Each of two toothed pulleys in a belt drive is held on its shaft by an M6 screw in the shaft's end. The pulleys have a flange on their inner side only, so that the belt can be slid on. Design what goes between screw and pulley.

1. The pulley's outer face is flat and 65 mm across over the teeth. Its bore is 19 or 20 mm, and the shaft ends 1 mm below the face.
2. The belt's back runs at 69.3 mm diameter. The belt must not wander off outward.
3. The M6 screw is tightened fully, to about 9 kN.
4. The case's wall is 40.5 mm from the lower pulley's axis. A cover lies 12 mm from the pulley's face, and the screw's head takes 6 mm of that.
5. It turns at up to 3,000 rpm. 600 a year.

One disc can do both jobs: hold the pulley on, and be its missing flange. With the disc off, the belt slides straight on and off.

It is 71 mm across, so it stands 0.85 mm above the belt's back and keeps 5 mm from the case. A 1 mm chamfer on the belt's side keeps a sharp edge off the belt.

The shaft ends below the pulley's face, so the disc bridges an open bore of up to 20 mm under the screw's full force. That asks for steel and some thickness. I take C45, 4.5 mm thick. Around the 10 mm screw head the shear is 9,000 / (π x 10 x 4.5) = 64 MPa. Bending asks more. Take only the 20 mm of disc over the bore, resting on the bore's edge, with the head pressing at a mean radius of 4.15 mm: the moment across the middle is 9,000 x (10 - 4.15) / π = 16,800 N mm. The section, fully yielded, counts (20 - 6.6) x 4.5² / 4 = 68 mm³, so it needs 247 MPa, and C45 yields at about 300 MPa. The hole's edge may yield a little at the first tightening, but the disc holds, and its rim outside the bore helps. With the head on top it takes 10.5 of the 12 mm.

The hole is 6.6 mm. The piece is turned from bar, parted off and blackened.

The part in build123d (millimetres):

```python
"""Pulley washer. Also the pulley's outer flange: without it the belt slides straight on and off."""

from types import SimpleNamespace as Sizes
from build123d import *

METRIC = {d: Sizes(pitch=p, head=h, key=k, clear=c, sink=s) for d, p, h, k, c, s in [
    (3, 0.5, 5.5, 2.5, 3.4, 6.5), (4, 0.7, 7, 3, 4.5, 8), (5, 0.8, 8.5, 4, 5.5, 10),
    (6, 1, 10, 5, 6.6, 11), (8, 1.25, 13, 6, 9, 14), (10, 1.5, 16, 8, 11, 17)]}
LEAD_IN = 1
PULLEY_FLANGE = 71
WASHER_T = 4.5
END_SCREW = 6


def half_section(*corners):
    """Half section of a round piece through corners (diameter, z); a third number chamfers that corner, and a fourth rounds it instead."""
    with BuildSketch(Plane.XZ) as sketch:
        Polygon(*[(c[0] / 2, c[1]) for c in corners], align=None)
        for d, z, size in (c for c in corners if len(c) == 3):
            chamfer(sketch.vertices().sort_by_distance((d / 2, z, 0))[0], size)
        for d, z, _, radius in (c for c in corners if len(c) == 4):
            fillet(sketch.vertices().sort_by_distance((d / 2, z, 0))[0], radius)
    return sketch.sketch


hole = METRIC[END_SCREW].clear
with BuildPart() as part:
    revolve(half_section((hole, 0), (PULLEY_FLANGE, 0, LEAD_IN), (PULLEY_FLANGE, WASHER_T), (hole, WASHER_T)), Axis.Z)

result = part.part
```
